Needed: three a year of the piece that joins a humanoid's left ankle drive to its foot. From the ankle axis in the leg's middle plane, the drive's output face is 21 mm outward, with a 28 mm pilot and, on a 44 mm circle, a 4 mm dowel at the top and six M4 threads: one straight ahead, one straight behind, and one 48 degrees above and below each of these; the foot's metal core has its side face 7.5 mm outward and its top 50 mm down, with M4 threads 55.5 mm down at 14 mm behind, 14 mm ahead and 36 mm ahead. The foot tilts 60 degrees each way under the drive's housing, of 46 mm radius up to 15 mm outward and bevelled from there to 41.5 mm at its end, 19.5 mm outward, and under a rubber strip of 49 mm radius that reaches 13.3 mm outward. A hard step puts 238 N under the middle of the foot, 78 mm down, along a line that passes 15 mm inboard of the middle plane at ankle height; the drive adds 33.5 N m.

The bracket has to step inward by 13.5 mm between the drive's face and the core, in the little space under a round housing. A bent plate would need a radius there. I mill it from 6061-T6 plate in two set-ups, with a crank at 45 degrees.

The flange's inner shelf is level with the core's top at 50 mm, so both pass the strip with 1 mm to spare. The crank starts 14 mm outward, just beyond the strip's edge.

The upper web is 6 mm thick and widens from a 58 mm disc toward the foot. Two slots cross it; net width there is about 52 mm. The step's force acts 32 mm from the web's middle at that height: 7,600 / 310 = 25 MPa. The drive's 33.5 N m bends the web edgewise and adds 33,500 / 3,900 = 9 MPa. The sum of 34 MPa is far below the alloy's yield of about 240 MPa. The flange is 9.5 mm thick under the foot screws. A close-fitting pilot recess centres the bracket on the drive.

CAD program (OpenSCAD, mm):

```openscad
// Ankle bracket left.

$fn = 96;
eps = 0.01;

ANKLE_FACE = 21;
CLEAR = 4.5;
HEAD_ROOM = 8;
SEAT = 4;  // wall under the head of each screw in a drive or servo
SEAM = 0.5;
OUTPUT_CIRCLE = 44;
OUTPUT_FAN = 48;
PILOT_D = 28;
PILOT_HEIGHT = 1.5;
DOWEL_HEIGHT = 2.5;
// in milled plates
PILOT_PLAY = 0.05;
PILOT_BEVEL = 0.4;
DOWEL_HOLE = 4.2;
BRACKET_D = 58;
BRACKET_THICK = 6;
BRACKET_SPAN = [-45, 23];
BRACKET_BOTTOM = -60.5;
BRACKET_DISH = [28, 1];
// slots: width, and heights of the centres of their round ends
BRACKET_SLOT = [7, -32, -39];
BRACKET_SLOTS = [5, -15];
BRACKET_FLANGE = 17;
BRACKET_KNEE = -45;
BRACKET_HEEL = -43;
BRACKET_CORNER = -49;
BRACKET_SHELF = -50;  // flush with the foot core, so that both swing under the rubber strip
BRACKET_FILLET = 3;
CORE_THICK = 15;
FOOT_SCREWS = [[14, -55.5], [-14, -55.5], [-36, -55.5]];

outer = ANKLE_FACE + BRACKET_THICK;
inner = CORE_THICK / 2;

function arc(centre, r, a0, a1) =
    let (n = ceil($fn * (a1 - a0) / 360))
    [for (i = [0:n]) let (a = a0 + (a1 - a0) * i / n) centre + r * [cos(a), sin(a)]];

// A place at height x, with its x, y and z along Y, Z and X.
module along_x(x = 0) {
    translate([x, 0, 0]) rotate([90, 0, 90]) children();
}

module hole(d, z0, z1) {
    translate([0, 0, z0]) cylinder(d = d, h = z1 - z0);
}

// Clearance hole through a seat, with room for the head above it.
module screw_hole(seat, room) {
    hole(CLEAR, -SEAM, seat + SEAM);
    hole(HEAD_ROOM, seat, seat + room);
}

// Pilot recess, dowel hole and six screws on a drive's output.
module output_seat(room) {
    r = (PILOT_D + PILOT_PLAY) / 2;
    rotate_extrude()
        polygon([
            [0, -eps], [r + PILOT_BEVEL, -eps], [r + PILOT_BEVEL, 0],
            [r, PILOT_BEVEL], [r, PILOT_HEIGHT + SEAM], [0, PILOT_HEIGHT + SEAM]
        ]);
    translate([0, OUTPUT_CIRCLE / 2]) hole(DOWEL_HOLE, -eps, DOWEL_HEIGHT + SEAM);
    for (a = [0, 180], b = [-OUTPUT_FAN, 0, OUTPUT_FAN])
        rotate(a + b) translate([OUTPUT_CIRCLE / 2, 0]) screw_hole(SEAT, room);
}

// Side view of the ankle bracket in (y, z): a disc that widens to the foot.
module bracket_outline() {
    r = BRACKET_FILLET;
    polygon(concat(
        arc([0, 0], BRACKET_D / 2, -8, 161),
        [[BRACKET_SPAN[0], BRACKET_CORNER]],
        arc([BRACKET_SPAN[0] + r, BRACKET_BOTTOM + r], r, 180, 270),
        arc([BRACKET_SPAN[1] - r, BRACKET_BOTTOM + r], r, 270, 360),
        [[BRACKET_SPAN[1], BRACKET_CORNER]]
    ));
}

// Cranked section of the bracket in (x, z).
module bracket_section() {
    polygon([
        [ANKLE_FACE, 40], [outer, 40], [outer, BRACKET_KNEE],
        [BRACKET_FLANGE, BRACKET_KNEE - outer + BRACKET_FLANGE],
        [BRACKET_FLANGE, -70], [inner, -70], [inner, BRACKET_SHELF],
        [ANKLE_FACE + BRACKET_SHELF - BRACKET_HEEL, BRACKET_SHELF],
        [ANKLE_FACE, BRACKET_HEEL]
    ]);
}

module bracket_slots() {
    for (y = BRACKET_SLOTS)
        hull()
            for (z = [BRACKET_SLOT[1], BRACKET_SLOT[2]])
                translate([y, z]) circle(d = BRACKET_SLOT[0]);
}

// From the ankle output, cranked at 45 degrees under the shin, to the side of the foot core.
module ankle_bracket_left() {
    difference() {
        intersection() {
            along_x() linear_extrude(outer + 1) bracket_outline();
            rotate([90, 0, 0]) linear_extrude(120, center = true) bracket_section();
        }
        along_x(ANKLE_FACE) {
            output_seat(4);
            hole(BRACKET_DISH[0], BRACKET_THICK - BRACKET_DISH[1], BRACKET_THICK + eps);
        }
        along_x() linear_extrude(outer + eps) bracket_slots();
        along_x(inner)
            for (p = FOOT_SCREWS)
                translate(p) screw_hole(BRACKET_FLANGE - inner, 12);
    }
}

ankle_bracket_left();
```
